Posts and bridge beams of a gantry are bolted together through end plates, on studs that also level the bridge. One plate should serve every joint: post top, post splice and beam underside.
1. It is fixed to a post 220 mm square or under a beam 200 mm wide, centred.
2. Four M20 studs at 310 x 256 mm, with nuts 30 mm across flats on both faces.
3. Each stud pulls or pushes with up to 7 kN.
4. At one post, eight cables in a row 88 mm wide, with a thin lead beside them, pass outside the post's wall, 148 mm from its axis along the 310 mm side. A 28 mm plug must follow them through a rubber lining 2 mm thick.
5. The same cables and plug also pass up the axis through that post's splice. At another post, a thin lead runs up the axis.
6. 360 a year, indoors.

With twelve in each machine, one symmetrical plate that fits either face up and either end first saves more than trimming each to its job. Only a quarter turn is wrong, on the square post and under the beam alike. It is laser-cut from 12 mm S235, 360 x 310, with 22 mm stud holes.

The studs stand 45 mm outside the post's wall. Two of them at 7 kN bend the plate along that wall. The cable slot between them leaves 310 - 116 = 194 mm to carry this: 14,000 x 45 / (194 x 12² / 6) = 135 MPa. S235 yields at 235 MPa, so 12 mm is enough without ribs.

Both ends get a cable slot of 116 x 36, though only one joint uses it. Lined, it leaves 112 x 32, which passes the row of cables and the plug. The slot lies between the studs and outside the post, so no weld crosses it. A 130 mm square opening in the middle lets the cables through at the splice, and the lead at the other post. It also saves 1.6 kg.

CAD program (CadQuery, mm):

```python
"""Post flange."""

import cadquery as cq

SIDES = (-1, 1)


def grid(dx, dy, x=0, y=0):
    return [(x + i * dx / 2, y + j * dy / 2) for i in SIDES for j in SIDES]


CLEAR = {5: 5.5, 6: 6.6, 8: 9, 10: 11, 12: 13.5, 16: 17.5, 20: 22}
FLANGE_L, FLANGE_W, FLANGE_T, STUD_X = 360, 310, 12, 155
STUDS = grid(2 * STUD_X, 256)
CABLE_SLOT = (116, 36)
SLOT_X = 148

window = cq.Workplane("XY").rect(130, 130).extrude(FLANGE_T).edges("|Z").fillet(20)

flange = (
    cq.Workplane("XY")
    .rect(FLANGE_L, FLANGE_W)
    .extrude(FLANGE_T)
    .edges("|Z")
    .fillet(10)
    .cut(window)
    .faces(">Z")
    .workplane(origin=(0, 0, FLANGE_T))
    .pushPoints(STUDS)
    .hole(CLEAR[20])
    .faces(">Z")
    .workplane(origin=(0, 0, FLANGE_T))
    .rarray(2 * SLOT_X, 1, 2, 1)  # cable slots between the studs
    .slot2D(*CABLE_SLOT, angle=90)
    .cutThruAll()
)

result = flange
```
